Under each wing of a drone hangs a pod with a motor at each end. This is the fairing of the right pod's outboard half; a second shell closes the inboard half at the pod's middle plane.

Datum: front motor's tilt axis, middle plane; y aft, z up. Inside runs a 20 mm square beam at z = -29 to -9, from y = 86 to 918. At y = 90 to 134 a loop of cable reaches 24.5 outboard. A servo reaches 25 outboard at y = 28 to 68. The tilting carrier, 60 wide, swings back to y = 27 at z = 24, and further above that. Foam pads, 6 thick, fill the shell round the beam from y = 270, 640 and 740; they are open only in a cable slot above z = -4. The drone stands 1.3° nose down.

A wing bracket rises from the beam at y = 433 to 547 with cables beside it; a separate cover hides y = 328 to 686 on top, and has an 18 mm hole at y = 418 round a 16 mm screw head. The rear motor, 62 across, stands at y = 943 from z = -4 up. Its M3 screws go in from below, 14 outboard, at y = 929 and 957. An M4 button screw enters from the side at y = 102, z = -19.

35 m/s, rain, sun. 150 a year.

The beam carries the loads, so the shell only has to be smooth, light and cheap. I form it from ABS sheet, 1.05 mm thick when finished, in a hollow tool that gives the outside its accuracy, and paint it against the sun. The split at the middle plane makes it a shallow tray. Keel and crown have 2° of draft, and the edge stops 0.09 mm short of the plane for adhesive.

It begins at y = 30, 3 mm behind the carrier's sweep, and tapers to a blunt tail at y = 1,055. The half width of 29.5 mm continues the carrier's 60 mm and leaves about 3 mm outside the servo and 4 mm outside the cable loop.

After trimming, the openings are cut on the router. A notch from y = 392 to 582 passes bracket and cables and stays under the cover. Another, 70 mm long, clears the rear motor by 4 mm at each end. A 9 mm hole gives access to the side screw. Two 7 mm holes in the keel admit the motor's screws and let water out of the tail.

They don't drain the rest, since the pads dam the keel. With these two alone, rain that gets in round the cover's screw has no way out between the pads at y = 270 and 640, and can stand over 10 mm deep there; behind the last pad nearly 6 mm stays when the drone is parked nose down. So the keel has three more 7 mm holes, 7 outboard, at y = 284, 654 and 754, just behind the pads, where the water gathers. Their edges lie less than half a millimetre above the lowest point of each bay.

The part in build123d (millimetres):

```python
"""Right pod outer shell."""

import math
from bisect import bisect
from collections import namedtuple
from functools import cache
from build123d import *

SIDES = (1, -1)  # left, right
Z = Vector(0, 0, 1)
PITCH = {3: 0.5, 4: 0.7, 5: 0.8, 6: 1.0}
skin = 1.05
bond = 0.09  # half of the glue line between two skins
rear_motor = (62, 24, 6, 28, 3, [(9, 0), (-9, 0)], 3, 6)
wing_y, wing_z = 740, 15
pod_y, pod_z = 298, -42
pod_rows = [
    (30, -35, 24, 29.5, -6, 3.2, 3), (120, -38, 22, 29.5, -8, 2.8, 2.8), (800, -38, 22, 29.5, -8, 2.8, 2.8), (900, -38, 16, 29.5, -10, 2.7, 2.6),
    (980, -35, 8, 26, -13, 2.4, 2.4), (1030, -30, 0, 17, -15, 2.2, 2.2), (1055, -23, -8, 7.5, -15.5, 2, 2),
]
pod_stations = [30, 52, 75, 100, 128, 165, 215, 290, 390, 500, 600, 685, 750, 800, 842, 880, 915, 947, 975, 998, 1016, 1030, 1041, 1049, 1055]
beam = 20
beam_z = -19
beam_span = (86, 918)
pod_former_ys = (270, 640, 740)  # front faces of the foam pads
pod_esc_ys = (180, 815)
pod_esc_z = -10
pod_esc_size = (86, 30, 12)
pod_vent_ys, pod_vent_size = (72, 84, 120, 870, 882), (7, 24)  # slots beside the controllers
rear_rotor_y = 943
rear_plate_t = 5
pod_wing = (wing_y - pod_y, wing_z - pod_z)  # the wing's origin, seen from the pod
Bore = namedtuple("Bore", "at along d depth kind through sink", defaults=("plain", True, 0))


def grid(width, length, x=0.0, y=0.0):
    """The four corners of a rectangle about x, y."""
    return [(x + i * width / 2, y + j * length / 2) for i in SIDES for j in SIDES]


def rod(at, along, d, length):
    return Solid.make_cylinder(d / 2, length, Plane(origin=at, z_dir=along))


def cut(*solids):
    add(list(solids), mode=Mode.SUBTRACT)


def pilot_of(hole):
    """Diameter and depth that the drill goes to, ahead of the tap or reamer."""
    if hole.kind == "tapped":
        return round(hole.d - PITCH[hole.d], 1), hole.depth + 2.5 * PITCH[hole.d]
    return (round(hole.d - 0.2, 1) if hole.d < 13 else round(hole.d) - 0.5, hole.depth + 1) if hole.kind == "reamed" else (hole.d, hole.depth)


def drill(holes):
    """Cuts plain, reamed and tapped holes; a blind one ends in the drill's point."""
    for hole in holes:
        at, along = Vector(hole.at), Vector(hole.along).normalized()
        cut(rod(at - along * 0.5, along, hole.d, hole.depth + 0.5))
        if not hole.through:
            d, depth = pilot_of(hole)
            cut(rod(at, along, d, depth).fuse(Solid.make_cone(d / 2, 0, 0.3 * d, Plane(origin=at + along * depth, z_dir=along))))
        if hole.sink:
            cut(Solid.make_cone(hole.sink / 2, 0, hole.sink / 2, Plane(origin=at, z_dir=along)))


def blend(rows, at):
    """The row at a station, on smooth curves through the given rows that never overshoot them."""
    k = min(max(bisect([row[0] for row in rows], at) - 1, 0), len(rows) - 2)
    rates = [[(v - u) / (b[0] - a[0]) for u, v in zip(a, b)] for a, b in zip(rows, rows[1:])]
    slopes = [rates[0], *([2 * p * q / (p + q) if p * q > 0 else 0 for p, q in zip(a, b)] for a, b in zip(rates, rates[1:])), rates[-1]]
    step = rows[k + 1][0] - rows[k][0]
    t = (at - rows[k][0]) / step
    return [(1 + 2 * t) * (1 - t) ** 2 * a + t * (1 - t) ** 2 * step * p + t * t * (3 - 2 * t) * b + t * t * (t - 1) * step * q
            for a, b, p, q in zip(rows[k], rows[k + 1], slopes[k], slopes[k + 1])]


def spread(start, end, count):
    return [start + (end - start) * k / (count - 1) for k in range(count)]


def curve(points):
    return Edge.make_spline(points, parameters=list(range(len(points))))


def closed(*runs):
    """A wire of curves through runs of points, with straight lines between the runs."""
    edges = []
    for run, following in zip(runs, (*runs[1:], runs[0])):
        if len(run) > 1:
            edges.append(curve(run))
        if (run[-1] - following[0]).length > 1e-6:
            edges.append(Edge.make_line(run[-1], following[0]))
    return Wire(edges)


def hull_point(rows, y, angle):
    """A point on the left half of a body: angle 0 is its keel, pi its crown. Keel and crown carry 2 degrees of draft."""
    _, bottom, top, half, mid, low, high = blend(rows, y)
    across, up = abs(math.sin(angle)), -math.cos(angle)
    power, height = (high, top - mid) if up > 0 else (low, mid - bottom)
    reach = (across ** power + abs(up) ** power) ** (-1 / power)
    x = half * across * reach
    return Vector(x, y, mid + (height - 0.035 * x) * up * reach)


def hull_line(rows, y, inset=0.0, seam=0.0):
    """The half outline at y, inset square to the surface, from seam to seam."""
    points = []
    for angle in spread(0, math.pi, 21):
        around = hull_point(rows, y, min(angle + 0.01, math.pi)) - hull_point(rows, y, max(angle - 0.01, 0))
        normal = (hull_point(rows, y + 0.1, angle) - hull_point(rows, y - 0.1, angle)).cross(around).normalized()
        points.append(hull_point(rows, y, angle) - Vector(normal.X, 0, normal.Z) * (inset / (1 - normal.Y ** 2)))
    return [Vector(seam, y, points[0].Z), *points[1:-1], Vector(seam, y, points[-1].Z)]


def half_shell(rows, stations):
    return Solid.make_loft([closed(hull_line(rows, y, 0, bond), hull_line(rows, y, skin, bond)[::-1]) for y in stations])


beam_top = beam_z + beam / 2
rear_motor_z = beam_top + rear_plate_t
spigot_screw_y = beam_span[0] + 16
keel_holes = [*[Bore((x, y, -38), Z, 7, 10) for x, y in grid(rear_motor[3], rear_motor[3], 0, rear_rotor_y) if x > 0],  # to the motor's screws, and drains
              *[Bore((7, y + 14, -38), Z, 7, 10) for y in pod_former_ys]]  # drains just behind the pads, which dam the keel


def pod_openings(vented):
    """Seen from the side: notches for the pylon and the rear motor, the way to the nose's screw, and on the inboard half the controllers' windows and vents."""
    with BuildSketch() as openings:
        with Locations((pod_wing[0] + 45, 38)):
            RectangleRounded(190, 38, 3.5)
        with Locations((rear_rotor_y, rear_motor_z + 18)):
            RectangleRounded(rear_motor[0] + 8, 40, 3.5)
        with Locations((spigot_screw_y, beam_z)):
            Circle(4.5)
        if vented:
            with Locations(*[(y, pod_esc_z) for y in pod_esc_ys]):
                RectangleRounded(pod_esc_size[0] + 2, pod_esc_size[1] + 2, 3.5)
            with Locations(*[(y, pod_esc_z) for y in pod_vent_ys]):
                RectangleRounded(*pod_vent_size, 3.2)
    return openings.sketch


@cache
def pod_shell(vented):
    openings = Plane.YZ * pod_openings(vented)
    with BuildPart() as shell:
        add(half_shell(pod_rows, pod_stations))
        extrude(openings, 40, both=True, mode=Mode.SUBTRACT)
        drill(keel_holes)
    return shell.part


part = pod_shell(False)
side = -1

result = part if side > 0 else part.mirror(Plane.YZ)
```
